This is the inner half of a friction pivot for a tilting mirror; a nut outside pulls it tight. Measure along the axis from the inner face of the pivot barrel, outward positive.

Inward of that face sit, in order: a 1.6 mm nylon washer, the 3 mm plastic wall of the head with a 6.2 mm hole, another nylon washer, a 2 mm steel washer and four disc springs, 3.4 mm when compressed. The springs are 12.5 mm outside and 6.2 mm inside. The steel washer must not turn on your part; its hole is 6.1 mm round with flats 4.6 mm apart.

The barrel has a 6.3 mm round mouth, 5 mm deep, then crush ribs 4.4 mm apart in a flat-sided socket down to 9.5 mm, then a 4.5 mm hole. The nut's M4 thread starts at 19.9 mm and is 8 mm deep. Pull is 457 N, with up to 0.85 N m of friction. Your part goes in from inside the head, where there's 14 mm across. 40,000 a year, damp air.

Everything depends on the stud not turning, or tilting the mirror would work the nut loose. The shank is 6 mm round with two flats 4.5 mm apart. They key the steel washer, and the nut draws them between the barrel's ribs, 0.1 mm tight, over a little more than 2 mm. The shank ends 1.6 mm short of the socket's floor, so the nut can still pull it further.

The first 2.5 mm under the head stay fully round to centre the springs. The flat head is 12.5 mm across, to cover them, and 2.2 mm thick.

Beyond the shank the tip is reduced to 3.55 mm and ends in 16 mm of M4 thread. It reaches 25.9 mm into the barrel, so 6 mm of thread engages, or 1.5 diameters. The pull gives 457 / 8.8 mm² = 52 MPa there.

Cold-heading steel suits the shape: head and reduced tip are formed in two blows, the thread is rolled, the flats are milled, and zinc protects it.

The part in FreeCAD (millimetres):

```python
"""Pivot stud. Goes in from inside the head; its flat head bears on the disc springs.

Z = 0 is the underside of the stud's own head, 11.6 mm inward of the barrel's inner face; outward is -Z.
"""

import FreeCAD as App
import Part
from FreeCAD import Vector

STUD_D = 6
STUD_AF = 4.5
STUD_M = 4
STUD_BLANK = 3.55
STUD_HEAD_T, STUD_NECK, STUD_SHANK, STUD_L, STUD_THREAD = 2.2, 2.5, 19.5, 37.5, 16
DISC_D = 12.5

# Stud's shank: round, with two flats below the neck.
shank = Part.makeCylinder(STUD_D / 2, STUD_SHANK, Vector(0, 0, -STUD_SHANK))
flat_l = STUD_SHANK - STUD_NECK
for y in (STUD_AF / 2, -STUD_AF / 2 - STUD_D):
    flat = Part.makeBox(2 * STUD_D, STUD_D, flat_l, Vector(-STUD_D, y, -STUD_SHANK))
    shank = shank.cut(flat)

head = Part.makeCylinder(DISC_D / 2, STUD_HEAD_T)
blank = Part.makeCylinder(STUD_BLANK / 2, STUD_L, Vector(0, 0, -STUD_L))
thread = Part.makeCylinder(STUD_M / 2, STUD_THREAD, Vector(0, 0, -STUD_L))

result = shank.fuse(head).fuse(blank).fuse(thread).removeSplitter()
Part.show(result)
```
